- Job: takes charging current from a dock into a robotic mower, one on each side of the docking passage.
- Current: 4 A at 42 V.
- Dock side: a sprung pad slides in lengthwise and rests 14 mm above the boss faces named below. It may stop up to 15 mm either way of the middle. It accepts a surface 0.5 to 1.5 mm in front of the passage wall.
- Mower side: a flat plastic wall, 51 mm long, backs the part. It ends 2.5 mm above the boss faces, and its face leans back by 0.5 degrees toward that end. Behind the wall's face, two bosses of 6.4 mm point down. Their centres are 4.95 mm from that face, measured at the pad's height, and 30 mm apart, with pilots for 2.9 mm thread-forming screws.
- The charging lead's ring terminal goes under one screw head.
- Wet grass, rain and daily wiping by the pad.
- 80,000 a year.

The pad needs a smooth upright face and the bosses need a flat foot, so the part is a simple angle, with a tongue at each end that leads the pad in. At 80,000 a year it comes from a progressive die, in 0.8 mm phosphor bronze, which conducts, springs and resists corrosion. Nickel plating protects the wiped face.

The blade is 46 mm long and 28 mm high, so the pad stays on it wherever the mower stops within its 15 mm. Its holes lie 5.4 mm behind the blade and the bosses 4.95 mm behind the wall's face, so the blade stands 0.45 mm clear of the wall. With its thickness, that puts the face 1.25 mm in front of the wall. This leaves 0.25 mm of the pad's range, but the screws have 0.2 mm of play in their holes, and a bend 1 degree too open adds 14 x tan 1° = 0.24 mm. So the part must be pushed back toward the wall, as far as the play allows, while its screws are tightened: the face then lies at 1.05 mm, or at 1.29 mm with such a bend, inside the pad's range. A push of 10 N bends blade and foot by only 10 x 14² x (14 / 3 + 5.4) / (110,000 x 46 x 0.8³ / 12) = 0.09 mm, so the blade needs no stiffening; the wall stops it under a hard knock.

A pad that can press on a surface 0.5 mm in front of the wall comes in at least 0.55 mm behind the blade's face, and would run against a square end of the sheet. So each end has a tongue at the pad's height, 12 mm high and 7 mm long, whose last 3 mm turn back by 2 mm beyond the end of the wall. Its tip lies 2 - 1.05 = 0.95 mm behind the wall's face, or 0.71 mm with a bend 1 degree too open, so even a pad that comes in level with the wall meets the slope and rides up on it. The tongue's bend has an inside radius of 1.6 mm too, and begins 26.3 mm from the blade's middle, clear of the wall.

The foot is 11 mm deep with two 3.3 mm holes. The inside bend radius is 1.6 mm, which leaves 5.4 - 1.65 - 1.6 = 2.15 mm of flat metal between bend and hole, so bending doesn't pull the holes oval. The free corners are rounded to 3 mm, those of the tongues to 2 mm, and the inside corners at the tongues' roots to 1 mm.

The model, in FreeCAD:

```python
"""Charging contact. An angle of spring bronze: the blade lines the wall of the docking passage, the foot is screwed under the bosses behind it.

z = 0 is the height of the boss faces, y = 0 the back of the blade.
"""

import math
import FreeCAD as App
import Part
from FreeCAD import Vector

SMALL = (2.9, 2.3, 9, 6.4, 3.3)
CONTACT_L, CONTACT_H, CONTACT_FOOT, CONTACT_T, CONTACT_R, CONTACT_HOLE = 46, 28, 11, 0.8, 1.6, (15, 5.4)
# Tongues that lead the pad in: height of the pad; height and length of a tongue; length of its turned tip, and how far that turns back.
PAD_Z, TONGUE_H, TONGUE_L, TIP_L, TIP_BACK = 14, 12, 7, 3, 2


def outline(corners, z=0):
    """A closed outline at height z through corners (x, y, radius)."""
    p, n = [Vector(c[0], c[1], z) for c in corners], len(corners)
    ends = []
    for i, c in enumerate(corners):
        if len(c) < 3:
            ends.append((p[i], None, p[i]))
            continue
        a, b = (p[i - 1] - p[i]).normalize(), (p[(i + 1) % n] - p[i]).normalize()
        r = c[2]
        half = a.getAngle(b) / 2
        middle = p[i] + (a + b).normalize() * (r / math.sin(half) - r)
        ends.append((p[i] + a * (r / math.tan(half)), middle, p[i] + b * (r / math.tan(half))))
    edges = []
    for e, following in zip(ends, ends[1:] + ends[:1]):
        if e[1] is not None:
            edges.append(Part.Arc(*e).toShape())
        edges.append(Part.LineSegment(e[2], following[0]).toShape())
    return Part.Wire(edges)


t, r = CONTACT_T, CONTACT_R
end, way = CONTACT_L / 2, Vector(TIP_L, TIP_BACK, 0).normalize()      # end of the blade, and slope of the tongue's tip
tip, bend = end + TONGUE_L, end + TONGUE_L - TIP_L
tongue = Part.Face(outline([(end, -t), (bend, -t, r + t), (tip, TIP_BACK - t), (tip - t * way.y, TIP_BACK - t + t * way.x),
                            (bend - t * way.y / (1 + way.x), 0, r), (end, 0)], PAD_Z - TONGUE_H / 2)).extrude(Vector(0, 0, TONGUE_H))

# The profile's x and y become y and z
contact = Part.Face(outline([(-t, CONTACT_H), (-t, -t, r + t), (CONTACT_FOOT, -t), (CONTACT_FOOT, 0), (0, 0, r), (0, CONTACT_H)]))
contact = contact.extrude(Vector(0, 0, CONTACT_L))
contact.Placement = App.Placement(Vector(-end, 0, 0), App.Rotation(Vector(1, 1, 1), 120))

corners = [e for e in contact.Edges if abs(abs(e.CenterOfMass.x) - end) < 0.01
           and (e.CenterOfMass.z > CONTACT_H - 0.01 or e.CenterOfMass.y > CONTACT_FOOT - 0.01)]
contact = contact.makeFillet(3, corners)

contact = contact.multiFuse([tongue, tongue.mirror(Vector(0, 0, 0), Vector(1, 0, 0))]).removeSplitter()

# roots of the tongues
roots = [e for e in contact.Edges if abs(abs(e.CenterOfMass.x) - end) < 0.01
         and abs(abs(e.CenterOfMass.z - PAD_Z) - TONGUE_H / 2) < 0.01]
contact = contact.makeFillet(1, roots)

# corners of their tips
tips = [e for e in contact.Edges if abs(abs(e.CenterOfMass.x) - (tip - t * way.y / 2)) < 0.01]
contact = contact.makeFillet(2, tips)

for s in (-1, 1):
    contact = contact.cut(Part.makeCylinder(SMALL[4] / 2, 3, Vector(s * CONTACT_HOLE[0], CONTACT_HOLE[1], -2)))

result = contact
Part.show(result)
```
